- Scrubs the pool floor and throws dirt back to a robot's inlet. It wears, so the owner changes it with the roller in place, without tools.
- Datum: the roller's axis and its inner end, in mm.
- Roller: 57 across, with 125 between its end shoulders.
- One row of six studs at 10.4, 31.3, 52.1, 72.9, 93.8 and 114.6 along it. Necks are 8 long and 2 wide, up to radius 31.3; heads are 12 long, up to radius 33.8.
- The floor lies 47.5 below the axis, and a fixed wall 51.9 behind it.
- 143 rpm, with about 5 N of drag at the floor.
- Tile, liner or concrete; chlorinated or salt water; sun.
- 40,000 a year.

A closed sleeve could not be changed with the roller in place, so the brush is a split strip that wraps round it. TPE stretches over the studs and bends at every turn.

- Six interleaved tabs close the joint. Each has a buttonhole 8.4 mm long, which stretches over a 12 mm head.
- The bore is 56.4 mm on a 57 mm roller, so the strip sits taut.
- The tips reach 50 mm radius as moulded, and 50.3 mm once the strip is stretched over the roller. They press 2.8 mm into the floor and clear the wall by 1.6 mm.
- Seventeen rows stand 20° apart. The joint takes the place of an eighteenth, which leaves room for a finger.
- Blades are 19 mm high and thin from 1.6 to 1.0 mm, so the bend spreads along them and they leave the mould. Slits 4 mm wide let each blade follow the floor alone. They are staggered from row to row, so no strip of floor under the brush is missed.

It is moulded in its curled shape; four slides form the blades.

The model, in CadQuery:

```python
"""Brush. A strip with rows of blades; it is wrapped round the core and buttoned there, and is changed in place. Moulded curled, not flat"""

import cadquery as cq

THIN = 2
BRUSH_R = 50
BRUSH_L = 125
BLADE_ROWS, BLADES, BLADE_SLIT, BLADE_T, BLADE_TIP, BRUSH_HUB = 18, 5, 4, 1.6, 1, 31
CORE_R = 28.5
BRUSH_STRETCH = 0.6
STUDS = 6
STUD_L = 8
TAB_REACH = 7
TAB_GAP = 1.2


def stud_places():
    return [(k + 0.5) * BRUSH_L / STUDS for k in range(STUDS)]


def blade_row(staggered):
    """A row of slit blades along +x, thinner at their tips."""
    slits = [k + 0.5 for k in range(BLADES)] if staggered else range(1, BLADES)
    slots = (
        cq.Workplane("XZ")
        .pushPoints([(BRUSH_R, k * BRUSH_L / BLADES) for k in slits])
        .rect(2 * (BRUSH_R - BRUSH_HUB - 2), BLADE_SLIT)
        .extrude(BLADE_T, both=True)
    )
    return (
        cq.Workplane("XY")
        .polyline([(BRUSH_HUB - 1, -BLADE_T / 2), (BRUSH_R, -BLADE_TIP / 2), (BRUSH_R, BLADE_TIP / 2), (BRUSH_HUB - 1, BLADE_T / 2)])
        .close()
        .extrude(BRUSH_L)
        .cut(slots)
    )


def strip_joint():
    """The gap between the two ends of a brush, which interleave as tabs, and a buttonhole in each tab"""
    half, reach = BRUSH_L / STUDS / 2, TAB_REACH + TAB_GAP
    depth = BRUSH_HUB + 0.5 - (CORE_R - 2)
    places = stud_places()
    side = cq.Workplane("YZ", origin=(CORE_R - 2, 0, 0))  # sketches in (y, z), depth along x
    ends = side.pushPoints([((-1) ** k * (TAB_REACH + TAB_GAP / 2), z) for k, z in enumerate(places)]).rect(TAB_GAP, 2 * half).extrude(depth)
    buttonholes = side.pushPoints([(0, z) for z in places]).rect(THIN, STUD_L + 0.4).extrude(depth)
    between = side.pushPoints([(0, z - half) for z in places[1:]]).rect(2 * reach, TAB_GAP).extrude(depth)
    return [ends, buttonholes, between]


rows = [blade_row(False), blade_row(True)]
brush = cq.Workplane("XY").circle(BRUSH_HUB).circle(CORE_R - BRUSH_STRETCH / 2).extrude(BRUSH_L)
for gap in strip_joint():
    brush = brush.cut(gap)
# The joint takes the place of one row, which leaves room for a finger at the tabs
for k in range(1, BLADE_ROWS):
    brush = brush.union(rows[k % 2].rotate((0, 0, 0), (0, 0, 1), 360 * k / BLADE_ROWS))

result = brush
```
